- Holds motor and upper bearing of a vertical spindle that spins wafers at 2,500 rpm. Datum: spindle axis and the deck's underside (z 0, up).
- Deck: 8 mm steel, bore 60.3, four M6 threads on a 114 circle, screwed from below.
- Upper bearing: 42 outside, z 78 to 90. A 60 mm seal cap sits on z 90, with four M3 screws on a 51 circle.
- Motor stator: 76 outside, z −80 to −20, bonded in; its windings need 5 mm more above. 750 W, peak torque 3.9 N m.
- A lower cap carries the other bearing. It meets z −95 with a 76 spigot, 5 long, and four M5 screws on an 86 circle.
- The motor cable leaves at z −85 midway between those screws, through an M12 x 1.5 gland. An M4 earth stud is needed.
- Room: 64 across above the deck, 140 below.
- Dry, 18 to 40 °C. 25 a year.

Both bearings and the motor must share one axis, so one body locates them all. I turn it from 6061 bar: aluminium carries the motor's heat to the flange, and 25 a year would not repay a casting pattern.

One bore of 76.04 takes the stator and the lower cap's spigot, so the lower bearing is centred by the same surface as the motor. It ends in a shoulder that stops the stator, with a 70 mm recess above for the windings.

The upper bearing's seat is 41.985. Aluminium outgrows the steel ring by about 42 × 0.000011 × 30 = 0.014 mm when 30 K warmer, which nearly frees it. The seal cap must therefore clamp the ring. In a seat 12 mm deep it might not: a 6004 may be up to 0.12 mm narrower than 12, and a loose ring creeps round and wears the aluminium. So I make the seat 11.85 mm deep, within 0.02 either way: the ring, 11.88 to 12 wide, stands 0.01 to 0.17 mm proud, and the cap presses on it and not on the neck. The shoulder stays at z 78 and the neck ends at z 89.85, which leaves bearing and spindle at their height.

The 60 mm neck centres the housing in the deck. The flange is 130 across and 13 thick; at peak torque each screw sees only 3.9 / (4 × 0.057) = 17 N. A small flat gives the cable gland a square seat, and the flange takes the earth stud.

The model, in FreeCAD:

```python
"""Spindle housing."""

import math
import FreeCAD as App
import Part
from FreeCAD import Vector

UP = Vector(0, 0, 1)
DOWN = Vector(0, 0, -1)
RIGHT = Vector(1, 0, 0)
CLEAR = {3: 3.4, 4: 4.5, 5: 5.5, 6: 6.6, 8: 9, 10: 11, 12: 12.5, 16: 16.5, 22: 22.3}  # holes for screws and panel threads
PITCH = {3: 0.5, 4: 0.7, 5: 0.8, 6: 1, 8: 1.25, 10: 1.5, 12: 1.75, 16: 2}  # ISO 261, coarse
TAP_RUN_OUT = 2.5
DRILL_POINT = 140
SEAT_FIT = 0.015
SLIP = 0.04
LEAD_IN = 0.5  # chamfer of seats and shaft ends
NECK_D, HOUSING_D, FLANGE_D, FLANGE_T, FLANGE_PCD, CAP_PCD = 60, 96, 130, 13, 114, 86
HOUSING_Z = (-95, 89.85)  # the upper seat is 11.85 deep, within 0.02, so that the seal cap clamps the bearing's ring
HOUSING_BORE = 37
SPINDLE_BEARING, BEARING_Z = (20, 42, 12), (-105, 78)  # 6004
SEAL_CAP_PCD = 51
STATOR = (76, 44)
MOTOR_Z = (-80, -20)
WINDING_ROOM = (70, 5)
LEAD_Z = -85
LEAD_THREAD = 12
LEAD_SEAT = 46
LEAD_FLAT = 20


def ring(diameter, count, start=0):
    angles = [math.radians(start + 360 * k / count) for k in range(count)]
    return [(diameter / 2 * math.cos(a), diameter / 2 * math.sin(a)) for a in angles]


def drill(diameter, spots, way, depth):
    return [Part.makeCylinder(diameter / 2, depth, Vector(*spot), way) for spot in spots]


def tap(size, spots, way, depth):
    """Blind threads, with the run-out and the point of the tapping drill."""
    pitch = PITCH[size]
    core, floor = (size - pitch) / 2, depth + TAP_RUN_OUT * pitch
    hole = turned((0, 0), (size / 2, 0), (size / 2, depth), (core, depth), (core, floor), (0, floor + core / math.tan(math.radians(DRILL_POINT / 2))))
    turn = App.Rotation(UP, way)
    return [hole.transformed(App.Placement(Vector(*spot), turn).toMatrix()) for spot in spots]


def lead_in(piece, *rims, size=LEAD_IN):
    """Chamfers the circular edges given by (diameter, z)."""
    circles = [e for e in piece.Edges if isinstance(e.Curve, Part.Circle)]
    edges = [min(circles, key=lambda e: abs(2 * e.Curve.Radius - diameter) + (e.Curve.Center - Vector(0, 0, z)).Length) for diameter, z in rims]
    return piece.makeChamfer(size, edges)


def pierce(diameter, spots, reach=500):
    """Holes right through, along z."""
    return drill(diameter, [(x, y, -reach) for x, y in spots], UP, 2 * reach)


def turned(*points):
    """Revolves a half section of (radius, z) about z."""
    outline = [Vector(r, 0, z) for r, z in points]
    face = Part.Face(Part.makePolygon(outline + outline[:1]))
    return face.revolve(Vector(0, 0, 0), UP, 360)


def stepped(start, *steps):
    """A shaft or bore along z from start, by (diameter, end of that step)."""
    points, z = [(0, start)], start
    for diameter, end in steps:
        points += [(diameter / 2, z), (diameter / 2, end)]
        z = end
    return turned(*points, (0, z))


(bottom, top), seat = HOUSING_Z, SPINDLE_BEARING[1]
housing = stepped(bottom, (HOUSING_D, -FLANGE_T), (FLANGE_D, 0), (NECK_D, top))
housing = housing.cut(stepped(bottom, (STATOR[0] + SLIP, MOTOR_Z[1]), (WINDING_ROOM[0], MOTOR_Z[1] + WINDING_ROOM[1]), (HOUSING_BORE, BEARING_Z[1]), (seat - SEAT_FIT, top)))
housing = lead_in(housing, (NECK_D, top), (seat, top), (FLANGE_D, 0), (FLANGE_D, -FLANGE_T), (HOUSING_D, bottom), (STATOR[0], bottom))
housing = housing.cut(pierce(CLEAR[6], ring(FLANGE_PCD, 4, 45)))
housing = housing.cut(tap(5, [(x, y, bottom) for x, y in ring(CAP_PCD, 4, 45)], UP, 12))
housing = housing.cut(tap(3, [(x, y, top) for x, y in ring(SEAL_CAP_PCD, 4, 45)], DOWN, 8))
housing = housing.cut(Part.makeBox(HOUSING_D - LEAD_SEAT, HOUSING_D, LEAD_FLAT, Vector(LEAD_SEAT, -HOUSING_D / 2, LEAD_Z - LEAD_FLAT / 2)))
housing = housing.cut(drill(LEAD_THREAD, [(0, 0, LEAD_Z)], RIGHT, HOUSING_D))  # M12 x 1.5, the motor cable's gland
housing = housing.cut(pierce(4, [(0, -FLANGE_PCD / 2)]))  # M4, the earth stud

result = housing
Part.show(result)
```
